Under each supply terminal of a transformer, a winding lead is soldered into a copper fork. A removable cover must guard that live joint, at up to 460 V.

- Datum: the wire's and screw's crossing in the terminal; x right, y back, z up, in mm.
- Fork: x = ±2.7, y = −3 to 2.7, z = −14.1 to −12.9. The lead, 4.2 across its sleeve, comes up from below at x = y = 0.
- Terminal body: front at y = −5.5. Its underside starts there at z = −5 and falls 22° to the rear. A fin at x = −3.9 to −3.2 hangs 3 below it from y = 0 to 9.
- A slot in the body, x = ±3.2, opens to the front. Its ledge lies at z = −6.1 from y = −1 to 0.9, then drops 0.6. The slot ends at y = 2.7, and its roof rises from z = −5 to −4.4.
- Terminals repeat every 8 in x, each from x = −4.8 to 3.2. A plate closes each row's right end; below the body's underside it fills only x = 4.1 to 4.8 of the last terminal.
- It goes on from the front after soldering and comes off for repairs.
- 18 per unit, 10,800 a year.

The lead is already in place when the cover arrives, so the cover has to pass it from the front. It is therefore open behind and below. A 1.2 mm lip closes the bottom only as far as 0.2 mm in front of the lead's sleeve. A thin probe from below could still reach the fork.

The front wall is 1.6 mm thick and clears the fork by 0.9 mm. Only the left side has a cheek, 0.8 mm thick, lying outside the body's fin so that the two lap. The next cover's cheek shuts the right side. At a row's end the plate stands 1 mm off the cover, and a thin blade could reach the live fork through that slit. The plate's designer is asked to thicken it inward to x = 3.2 below the body before it is made, which leaves 0.1 mm.

The catch is an arm 0.9 mm thick, with a 0.4 mm barb that drops behind the ledge. The barb's tip is 5.3 mm from the front wall. It lifts 0.3 mm on the way in, a strain of 1.5 x 0.9 x 0.3 / 5.3² = 1.4%, which suits a tough plastic such as PA6 V0. The slot's roof leaves only 0.43 mm at the ledge's front edge, so a 0.6 mm barb, which needs 0.5 mm, would bind there. The snap is still to be tested. The arm lies between the body's one side wall and the next pole or end plate, so the cover can't slide off sideways.

The cover must also come off for repairs, and no tool can get under the arm from the front. If the barb's front face, which catches behind the ledge, were square, the cover would be locked on. That face therefore slopes down and back at 45°, so that a pull lifts the barb over the ledge. The front wall has a tab to pull on, level with the arm, 1.2 mm thick and 2 mm proud. With the supply off, small pliers can then draw the cover off, and the wall stays whole in front of the live fork. The pull is to be tested along with the snap.

Everything draws sideways from a two-plate injection mould without slides, which suits 10,800 a year.

The model, in build123d:

```python
"""Terminal cover. Snaps on from the front, over the soldered fork."""

from math import radians, tan
from build123d import *

DRAFT = 0.5
PLAY = 0.1
POLE_W = 8
POLE_WALL = 1.6
POLE_FRONT = 5.5
POLE_DOWN = 17
SEAM_DROP, SEAM_ANGLE, COVER_BACK, COVER_HEEL = 5, 22, 9, 4
RIM = 1.2
TONGUE = 0.8
HOOK_T, HOOK_Y, HOOK_L, HOOK_BARB = 0.9, 1, 1.5, 0.4  # the cover's catch, in a slot that drops 0.6
TAB_T, TAB_L = 1.2, 2  # small pliers draw the cover off by it
OPEN_X = (POLE_W - POLE_WALL) / 2
SHUT_X = OPEN_X - POLE_W
LEAD_D = 4.2


def seam(y, below=0):
    """A point (y, z) on the slanted joint between a terminal's housing and its cover."""
    return y, -SEAM_DROP - (y + POLE_FRONT) * tan(radians(SEAM_ANGLE)) - below


def cover_outline(gap):
    return [seam(-POLE_FRONT, gap), (-POLE_FRONT, -POLE_DOWN), (COVER_BACK - COVER_HEEL, -POLE_DOWN),
            (COVER_BACK, COVER_HEEL - POLE_DOWN), seam(COVER_BACK, gap)]


def across(outline, start, end, taper=0):
    """An outline (y, z) extruded across a pole."""
    with BuildPart() as prism:
        with BuildSketch(Plane.YZ.offset(start)):
            Polygon(*outline, align=None)
        extrude(amount=end - start, taper=taper)
    return prism.part


def hook_relief():
    """The cover's hook lies inside the housing's side wall, which so keeps the cover from sliding off sideways."""
    return across([seam(-POLE_FRONT, PLAY), seam(COVER_BACK, PLAY), (COVER_BACK, 0), (-POLE_FRONT, 0)], SHUT_X, PLAY - OPEN_X)


top, inside, lip = -SEAM_DROP - PLAY, POLE_WALL - POLE_FRONT, -LEAD_D / 2 - 2 * PLAY
under, end = top - HOOK_T, HOOK_Y + HOOK_L
with BuildPart() as cover:
    add(across([(-POLE_FRONT - TAB_L, top), (-POLE_FRONT - TAB_L, top - TAB_T), (-POLE_FRONT, top - TAB_T),
                (-POLE_FRONT, -POLE_DOWN), (lip, -POLE_DOWN), (lip, RIM - POLE_DOWN), (inside, RIM - POLE_DOWN),
                (inside, under), (HOOK_Y, under), (HOOK_Y + HOOK_BARB, under - HOOK_BARB), (end, under + 2 * PLAY), (end, top)],
               SHUT_X + TONGUE, OPEN_X - PLAY, DRAFT))
    add(hook_relief(), mode=Mode.SUBTRACT)
    add(across(cover_outline(PLAY), SHUT_X, SHUT_X + TONGUE))

result = cover.part
```
